A wire feeder rides on top of our welding robot. Its case is at welding voltage, about 100 V at most, and the steel deck under it is earthed. Design what separates them.

Origin: the middle of the feeder's four screws, on the deck's top face; x runs along the feeder. The M5 screws stand at (±45, ±38) mm and pass down into the robot. Each has an insulating bush, 7 mm across, that reaches 4 mm below the feeder's foot. The foot is a plate 104 × 90 mm. The feeder's case is longer: it overhangs from x = -84 to +88 mm, only 2 mm above the level of the foot's underside. The deck's own M6 screw heads, 10 mm across and 6 mm high, stand at (±75, ±53) mm.

The feeder weighs 3.4 kg and is shaken at up to 3 g. Expect metal dust and the odd drop of spatter. Yearly need: 400.

Load is slight, about 100 N, so the size comes from the paths that a current could take. I mill a flat plate from 6.35 mm phenolic sheet, which doesn't melt under a drop of spatter or creep under the screws.

It is 190 mm long. The live case hangs 2 mm above it from -84 to +88 mm, and without the plate there, dust could bridge the case to the deck. At ±95 mm it covers the case with at least 7 mm over.

Width is 94 mm. The deck's screw heads begin at y = 48 mm, and the plate passes between them with 1 mm to spare each side. It still stands 2 mm outside the foot, so the surface path from foot to deck round the plate's edge is 2 + 6.35 = 8.35 mm.

Four 7.5 mm holes go right through and let the bushes drop in. The bushes reach 4 mm down and end 2.35 mm above the deck, so no live edge faces a bare screw. The shortest path past the plate is here: 4 mm down the bush and 0.9 mm under its end to the earthed screw, 4.9 mm in all. That is still twice the 2.2 mm or so that 100 V needs among conductive dust. The corners are rounded to 6 mm.

CAD program (build123d, mm):

```python
"""Feeder insulator."""

from collections import namedtuple
from build123d import *

ORIGIN = Location()
LEAD_IN = 0.5  # chamfer at every seat and spigot
FEEDER_SCREWS = (90, 76)
FEEDER_PAD, FEEDER_PAD_T, FEEDER_BUSH = (190, 94, 6), 6.35, (5.2, 7, 10, 12, 2)  # the feeder is live: insulating plate; bush, which reaches into the plate: bore, outside, length, head, its height


def corners_of(width, height):
    return [(sx * width / 2, sy * height / 2) for sx, sy in ((-1, -1), (1, -1), (1, 1), (-1, 1))]


def outline(corners):
    """A face through corners (x, y) or (x, y, radius)."""
    turn = sum(a[0] * b[1] - b[0] * a[1] for a, b in zip(corners, corners[1:] + corners[:1]))
    with BuildSketch() as sketch:
        Polygon(*[c[:2] for c in (corners if turn > 0 else corners[::-1])], align=None)
        for x, y, *radius in corners:
            if radius and radius[0]:
                fillet(sketch.vertices().sort_by_distance((x, y, 0))[0], radius[0])
    return sketch.face()


def oblong(width, height, radius, x=0, y=0):
    return outline([(x + u, y + v, radius) for u, v in corners_of(width, height)])


def turned(profile, place=ORIGIN):
    """A round solid from its half section (r, z) or (r, z, radius)."""
    return place * Solid.revolve(Plane.XZ * outline(profile), 360, Axis.Z)


Drilled = namedtuple("Drilled", "place d depth thread thread_depth sink sink_depth reamed", defaults=(0, 0, 0, 0, False))


def bored(seat):
    """What a seat takes away, with a lead-in at each step."""
    profile, top = [(0, 0)], 0
    for d, depth in seat.steps:
        profile += [(d / 2 + LEAD_IN, -top), (d / 2, -top - LEAD_IN), (d / 2, -depth)]
        top = depth
    return turned(profile + [(0, -top)], seat.place)


def drilled(hole):
    """What a hole takes away. A sink without a depth is a countersink."""
    r = (hole.thread or hole.d) / 2
    if hole.sink_depth:
        profile = [(hole.sink / 2, 1), (hole.sink / 2, -hole.sink_depth), (r, -hole.sink_depth)]
    else:
        profile = [(hole.sink / 2, 1), (hole.sink / 2, 0), (r, r - hole.sink / 2)] if hole.sink else [(r, 1)]
    if hole.thread:
        profile += [(r, -hole.thread_depth), (hole.d / 2, -hole.thread_depth)]
    return turned([(0, 1), *profile, (hole.d / 2, -hole.depth), (0, -hole.depth)], hole.place)


def machine(seats=(), holes=()):
    """Cuts seats and holes out of the part that is being built."""
    for tool in seats:
        add(bored(tool), mode=Mode.SUBTRACT)
    if holes:
        add([drilled(hole) for hole in holes], mode=Mode.SUBTRACT)


FEEDER_PAD_HOLES = [Drilled(Pos(x, y, FEEDER_PAD_T), FEEDER_BUSH[1] + 0.5, FEEDER_PAD_T + 0.1) for x, y in corners_of(*FEEDER_SCREWS)]
blank = oblong(*FEEDER_PAD)
thickness = FEEDER_PAD_T
holes = FEEDER_PAD_HOLES

with BuildPart() as piece:
    extrude(blank, amount=thickness, dir=(0, 0, 1))
    machine(holes=holes)

result = piece.part
```
